Design the axle for a chain-driven wheel on a duct crawler. Distances run outward from the inner face of the inner bearing.

- Two 10 × 19 × 5 ball bearings: 0 to 5 and 8.5 to 13.5, with a loose spacer between.
- Sprocket: 13.5 to 21.4, with a D bore for a 10 mm shaft, 9 mm over the flat.
- Wheel hub: from 21.4, with an 8 mm bore 25 mm deep, then a 4.2 mm hole. A slot across it takes a 2 mm pin, centred at 24.
- An M4 locknut, 5.5 mm high, seats on the hub at 53.45, is tightened to 1 N m and must clamp the whole row.
- The tyre's middle is at 44 and its outer side at 60.1.

Inward there is 3 mm of room, inside a snap ring of 16.1 mm bore. The worst load is 100 N square to the axle, at the tyre's middle, when the crawler is dragged out by its tether. Dust and some damp. 200 a year.

The nut has to pull hub, sprocket, inner rings and spacer against something, so the axle starts with a head, 12.5 mm across and 1 mm thick. It is turned from 303 stainless, which cuts freely and needs no plating on its fits.

The 9.99 mm journal ends at 21, 0.4 short of the hub, so the clamp force passes through the sprocket and not onto the journal's step. Its last 7.8 mm carry the flat.

A 7.96 mm stub follows, to 46. It reaches past the tyre's middle, so the M4 end has only the clamp force to carry. The weakest section in bending is the 2 mm cross hole: 100 N × 20 mm / 28 mm³ = 71 MPa, well under half of yield.

A 3 mm relief, 1.5 wide, lets the thread finish cleanly. It is the most stressed section: the nut pulls with about 1 N m / (0.2 × 4 mm) = 1250 N, or 177 MPa on 7.07 mm². About half the torque also twists it, with 94 MPa, which makes √(177² + 3 × 94²) = 240 MPa in all. Annealed 303 yields at about that, so the axle must be turned from cold-drawn bar with a yield of at least 400 MPa, and the nut must not be tightened beyond 1 N m. The M4 ends at 60, 1 mm beyond the nut and just inside the tyre.

CAD program (build123d, mm):

```python
"""Idler axle. The head's shoulder on z = 0, the wheel at +z, the sprocket's flat toward +y."""

from build123d import *

DOWN = (Align.CENTER, Align.CENTER, Align.MAX)
SHAFT_LEAD_IN = 0.5
BEARING_BORE = 10
AXLE_HEAD_D, AXLE_HEAD_T, JOURNAL_D, STUB_D, STUB_PLAY = 12.5, 1, 9.99, 8, 0.04
JOURNAL_L, STUB_END, AXLE_L = 21, 46, 60  # from the head's shoulder
RELIEF_D, RELIEF_W = 3, 1.5  # behind an M4 thread
AXLE_FLAT = 9
AXLE_FLAT_L = 7.8
CROSS_PIN_D = 2
CROSS_PIN_L = 12
CROSS_PIN_AT = 24


def turned(*points):
    """Half section of a turned piece from (diameter, z) corners."""
    with BuildSketch(Plane.XZ) as section:
        Polygon(*[(d / 2, z) for d, z in points], align=None)
    return section.sketch


def rim_edge(part, d, z):
    """The round edge of that diameter at that height."""
    return [e for e in part.edges().filter_by(GeomType.CIRCLE) if abs(e.radius - d / 2) < 1e-3 and abs(e.arc_center.Z - z) < 1e-3]


stub = STUB_D - STUB_PLAY
with BuildPart() as axle:
    revolve(turned((0, -AXLE_HEAD_T), (AXLE_HEAD_D, -AXLE_HEAD_T), (AXLE_HEAD_D, 0), (JOURNAL_D, 0), (JOURNAL_D, JOURNAL_L), (stub, JOURNAL_L), (stub, STUB_END),
                   (RELIEF_D, STUB_END), (RELIEF_D, STUB_END + RELIEF_W), (4, STUB_END + RELIEF_W), (4, AXLE_L), (0, AXLE_L)), Axis.Z)
    chamfer(rim_edge(axle.part, JOURNAL_D, JOURNAL_L) + rim_edge(axle.part, stub, STUB_END) + rim_edge(axle.part, 4, AXLE_L), SHAFT_LEAD_IN)
    with Locations((0, AXLE_FLAT, JOURNAL_L)):
        Box(BEARING_BORE, BEARING_BORE, AXLE_FLAT_L, align=DOWN, mode=Mode.SUBTRACT)
    with Locations((0, 0, CROSS_PIN_AT)):
        Cylinder(CROSS_PIN_D / 2, CROSS_PIN_L, rotation=(90, 0, 0), mode=Mode.SUBTRACT)

result = axle.part
```
